- Carries battery current through the plastic end wall of a mower's pack socket; one for plus, one for minus.
- Datum: the wall's outer face, x positive toward the pack.
- Wall: PP, with a slot 6.4 x 1.3 from x 0 to 3, then a recess 9.2 wide from x 3 to 4.5, open toward the pack. The tab is put in from the pack's side.
- Pack contact: a spring fork for standard 6.3 x 0.8 blades, pinching at x 11.8 with about 6 N a side.
- Outside the wall: a 1.5 mm² lead is soldered on.
- Current 9.5 A at most. The pack pushes and pulls at every change, about 4 N.
- The tab must keep a little play in height to find the fork.
- Damp air; 60,000 a year.

At 60,000 a year a flat blank from one die stroke is the cheapest form, so every feature lies in the outline. Brass solders and conducts well, and tin keeps the contact face sound in damp air. The section of 6.3 x 0.8 mm carries 9.5 / 5.04 = 1.9 A/mm².

The blade ends at x 16, about 4 mm past the fork's pinch. Its corners are cut by 1 mm to lead it in.

Shoulders 8.9 wide sit in the recess and take the push of the pack against the wall. Barbs 7.0 wide just outside the 6.4 slot take the pull; the PP gives as they pass and closes behind them. No screw or rivet is needed. The 0.8 strip in a 1.3 slot can shift by 0.25 up or down.

The tail runs 10 mm out of the wall, with a 1.7 hole that holds the lead for soldering.

The part in CadQuery (millimetres):

```python
"""Contact tab. ."""

import cadquery as cq

CONTACT_T = 0.8
TAB_W = 6.3
TAB_HOLE, TAB_HOLE_AT = 1.7, -6.5


def mirrored(half):
    """The corners of a symmetric outline, from those of its right half."""
    return [*half, *((-u, v) for u, v in half[::-1] if u)]


def tab_outline():
    """x runs toward the pack from the wall's outer face. The shoulders take the push of the pack, the barbs its pull; the slot's PP gives way to them and closes behind."""
    w = TAB_W / 2
    half = [(w - 1, -10), (w, -9), (w, -3), (w + 0.35, -0.6), (w + 0.35, -0.1), (w, -0.1), (w, 3), (w + 1.3, 3), (w + 1.3, 4.5), (w, 4.5), (w, 15), (w - 1, 16)]
    return [(v, -u) for u, v in mirrored(half)]


result = (
    cq.Workplane("XY")
    .polyline(tab_outline())
    .close()
    .moveTo(TAB_HOLE_AT, 0)
    .circle(TAB_HOLE / 2)
    .extrude(CONTACT_T)
)
```
